On a pump's crankshaft a gear is clamped endwise against the main bearing's inner ring, and this part fills the gap between them. The gap is 14 mm long. The shaft there is 80.03 mm in diameter. The bearing ring offers a flat face from 84 to 95 mm diameter, and the gear's hub one from 80 to 108 mm. All these parts turn together at 800 rpm inside a fixed opening of 124 mm, in splashing oil. The clamp load may reach 60 kN, and the key carries the torque. One is needed for each of 400 pumps a year.

This is a plain ring in compression. The smallest contact is the bearing's face, 1,546 mm2, so 60 kN gives 39 MPa, which C45 steel takes without hardening. It is turned from bar in two clampings.

The bore is 80.2 mm: it slides over the journal by hand, and the clamped faces hold it in place. The outside is 98 mm, enough to cover the whole bearing face and stay 13 mm clear of the fixed opening. The length of 14 mm sets where the gear runs, so the two end faces must be parallel. All edges have 0.5 mm chamfers so that no burr lifts the gear.

The model, in FreeCAD:

```python
"""Gear spacer."""

import FreeCAD as App
import Part
from FreeCAD import Vector

MAIN_BEARING, MAIN_Y = (80, 140, 33), 130  # NJ2216 and its inner face
MAIN_END = MAIN_Y + MAIN_BEARING[2]
HUB_Y = 177

BORE = MAIN_BEARING[0] + 0.2
LENGTH = HUB_Y - MAIN_END

ring = Part.makeCylinder(98 / 2, LENGTH).cut(Part.makeCylinder(BORE / 2, LENGTH))
rims = [e for e in ring.Edges if isinstance(e.Curve, Part.Circle)]
result = ring.Solids[0].makeChamfer(0.5, rims)

Part.show(result)
```
